Two arms carry the 0.3 kg lid of a pool robot, and we need 60,000 of them a year. Measure from the hinge axis. A stainless spring pin, 4 x 30 mm, lies there in lugs 24 mm apart and turns in them, so it must be fast in the arm. With the lid shut, its screw faces lie level with the axis, 48.5 mm in front: two 2.9 mm screws, 9.6 mm apart. The lid opens 104 degrees. A fixed wall stands 38 mm in front of the axis, with its lower edge 5.9 mm above it; the open arm passes under that edge and stops against it. The wall's upper edge lies 37.7 mm in front of the axis and 18.7 mm above it. Below the axis the arm swings in a trough 22.7 mm wide and of 53 mm radius. The lid must not wobble sideways. Everything is wet, with chlorine.

A straight arm would need a long slot, since it sweeps a whole sector. I bend it into a goose neck concentric with the pin, between radii of 43 and 52 mm. As the lid turns, the neck slides through its own outline: it clears the wall's upper edge, which is 42.1 mm from the axis, by 0.9 mm and the trough by 1 mm. A lever joins it to the hub and comes to rest under the wall's edge when the lid is open.

The weight is small, 3 N shared by two arms, so sideways stiffness decides. The arm is about 22 mm wide, nearly all the trough allows, in glass-filled PP, which is stiff and stands pool water.

At that width a solid arm would sink and warp. It is hollowed from two directions into thin walls with crossed ribs between, which resist twist. Slides form the upper pockets and each flank. The bore is 3.97 mm, so the spring pin grips the arm and turns in the lugs. The screw holes are 3.6 mm, because they lean 14 degrees to the screws; the lid can be shifted 0.35 mm to each side, but only 0.1 mm fore and aft.

CAD program (FreeCAD, mm):

```python
"""Hinge arm. The origin is on the hinge axis, in the middle of the arm's width; -y is to the front and z up, with the lid 14 degrees open."""

import math
import FreeCAD as App
import Part
from FreeCAD import Vector

WALL = 2.5
DRAFT = 0.6
SLOPE = math.tan(math.radians(DRAFT))
COVE, RIB_COVE = WALL / 2, 0.6  # radii of the inside corners between walls, and at the roots of ribs
SMALL_CLEAR_D = 3.2
LID_OPEN = 104
ARM_W = 22
ARM_IN = 43
ARM_OUT = 52
ARM_HUB_R = 5.5
HINGE_PIN = (4, 30)
ARM_SCREW_R, ARM_SCREW_X, HINGE_GRIP = 48.5, 4.8, 0.03
ARM_SWEEP = LID_OPEN - 90
ORIGIN, X_AXIS = Vector(0, 0, 0), Vector(1, 0, 0)


def cos(degrees):
    return math.cos(math.radians(degrees))


def sin(degrees):
    return math.sin(math.radians(degrees))


def polygon_bar(points, half):
    """A side view (y, z), carried from -half to half along x."""
    corners = [Vector(-half, y, z) for y, z in points]
    return Part.Face(Part.makePolygon(corners + corners[:1])).extrude(Vector(2 * half, 0, 0))


def prism(points, z0, z1, draft=DRAFT):
    """A level convex polygon at z0, raised or sunk to z1; it narrows toward its far end."""
    sunk = z1 < z0
    clockwise = sum((b[0] - a[0]) * (b[1] + a[1]) for a, b in zip(points, [*points[1:], points[0]])) > 0
    if sunk and clockwise:
        points = points[::-1]
    inset = abs(z1 - z0) * math.tan(math.radians(draft))
    root = [Vector(x, y, z0) for x, y in points]
    tip = []
    for before, point, after in zip(root[-1:] + root[:-1], root, root[1:] + root[:1]):
        a, b = (point - before).normalize(), (after - point).normalize()
        tip.append(point + (b - a) * (inset / a.cross(b).Length) + Vector(0, 0, z1 - z0))
    wires = [Part.makePolygon(p + p[:1]) for p in (root, tip)]
    if sunk:
        for wire in wires:
            wire.reverse()
    return Part.makeLoft(wires, True, True)


def block(x0, x1, y0, y1, z0, z1, draft=DRAFT):
    """A rib or pocket from its root at z0 to its tip at z1."""
    return prism([(x0, y0), (x1, y0), (x1, y1), (x0, y1)], z0, z1, draft)


def hole(x, y, z0, z1, d):
    return Part.makeCylinder(d / 2, z1 - z0, Vector(x, y, z0))


def across(r, half):
    """A cylinder on the hinge axis, from half to -half along x."""
    return Part.makeCylinder(r, 2 * half, Vector(half, 0, 0), Vector(-1, 0, 0))


def arm_point(r, angle):
    """A point of the arm's side view: the lever hangs along -z from the pin, the goose neck rises on -y."""
    return (-r * cos(angle), -r * sin(angle))


def arm_sector(r0, r1, a0, a1, half):
    outer = [Vector(-half, *arm_point(r1, a)) for a in (a0, (a0 + a1) / 2, a1)]
    inner = [Vector(-half, *arm_point(r0, a)) for a in (a1, (a0 + a1) / 2, a0)]
    wire = Part.Wire([
        Part.Arc(*outer).toShape(),
        Part.LineSegment(outer[2], inner[0]).toShape(),
        Part.Arc(*inner).toShape(),
        Part.LineSegment(inner[2], outer[0]).toShape(),
    ])
    return Part.Face(wire).extrude(Vector(2 * half, 0, 0))


ARM_POCKET, ARM_TOP = ARM_W / 2 - 2.3, ARM_OUT * sin(ARM_SWEEP) - 0.45
ARM_CROSS_Z, ARM_CROSS_Y = (-17, -38), (-34, -5)  # where the two rib crosses begin and end


def crossed(a, b, closed):
    """The triangles that a cross of ribs leaves between a and b; the first one is left out unless closed."""
    way, mid = math.copysign(1, b - a), (a + b) / 2
    sides = [[(s * ARM_POCKET, a + 1.4 * way), (s * ARM_POCKET, b - 1.4 * way), (s * 1.3, mid)] for s in (-1, 1)]
    ends = (a, b) if closed else (b,)
    return sides + [[(1.2 - ARM_POCKET, end), (ARM_POCKET - 1.2, end), (0, mid + 1.6 * math.copysign(1, end - mid))] for end in ends]


def arm_pockets(upper):
    """The channels of the screws and the upper cross, open to -y; or the lower cross, open to -z."""
    end_wall = Part.makeBox(60, 50, WALL + 5, Vector(-30, -80, -WALL)).rotated(ORIGIN, X_AXIS, -ARM_SWEEP)
    sunk = arm_sector(ARM_IN + 2.3, ARM_OUT + 12, -ARM_SWEEP, 90, ARM_W).cut(end_wall)
    if upper:
        channels = [[(s * 0.8, 16), (s * ARM_POCKET, 16), (s * ARM_POCKET, ARM_CROSS_Z[0] + 1.4), (s * 0.8, ARM_CROSS_Z[0] - 8)] for s in (-1, 1)]
        cores = [prism(shape, ARM_OUT + 3, ARM_OUT - 29).rotated(ORIGIN, X_AXIS, 90) for shape in channels + crossed(*ARM_CROSS_Z, False)]
    else:
        cores = [prism(shape, -ARM_OUT - 1, ARM_CROSS_Z[1] - WALL) for shape in crossed(*ARM_CROSS_Y, True)]
    pockets = [core.common(sunk).Solids[0] for core in cores]
    return [pocket.makeFillet(RIB_COVE, pocket.Edges) for pocket in pockets]


def arm_flanks():
    """The arm's width, which narrows toward the lever's end."""
    return block(-ARM_W / 2 - 0.2, ARM_W / 2 + 0.2, -60, 20, ARM_TOP, -ARM_OUT - 1, 0.5)


def is_inside_corner(edge):
    """The corners of the lever's hollow, and the one between the lever and the goose neck."""
    c = edge.CenterOfMass
    hollow = 2.8 - ARM_HUB_R < c.y < ARM_HUB_R - 1.5 and -ARM_IN < c.z < -ARM_HUB_R + 0.6
    neck = abs(c.x) < 0.01 and c.y > -ARM_IN / 2 and abs(math.hypot(c.y, c.z) - ARM_IN) < 0.01
    return hollow or neck


def make_hinge_arm():
    half, top = ARM_W / 2, ARM_OUT * sin(ARM_SWEEP)
    arm = arm_sector(ARM_IN, ARM_OUT, -ARM_SWEEP, 95, half + 1)
    lean = SLOPE * ARM_IN
    lever = polygon_bar([(-ARM_HUB_R, 0), (ARM_HUB_R, 0), (ARM_OUT * sin(5), -ARM_OUT * cos(5)), (-ARM_HUB_R - lean, -ARM_IN - 3)], half + 1)
    arm = arm.fuse(lever).removeSplitter()
    arm = arm.fuse(across(ARM_HUB_R, half + 1)).removeSplitter()
    arm = arm.common(arm_flanks())
    arm = arm.cut(block(-20, 20, -ARM_IN - 0.1, -20, top + 1, -4))
    arm = arm.cut(block(2.6 - half, half - 2.6, 2.9 - ARM_HUB_R, 12, -ARM_OUT - 1, -ARM_HUB_R + 0.5, 0.5))
    arm = arm.removeSplitter()
    arm = arm.makeFillet(COVE, [edge for edge in arm.Edges if is_inside_corner(edge)])
    for pocket in arm_pockets(True) + arm_pockets(False):
        arm = arm.cut(pocket)
    arm = arm.cut(across((HINGE_PIN[0] - HINGE_GRIP) / 2, half + 1))
    y = arm_point(ARM_SCREW_R, -ARM_SWEEP)[0] - 0.3
    for x in (-ARM_SCREW_X, ARM_SCREW_X):
        arm = arm.cut(hole(x, y, 7, top + 2, SMALL_CLEAR_D + 0.4))
    return arm.removeSplitter()


result = make_hinge_arm()
Part.show(result)
```
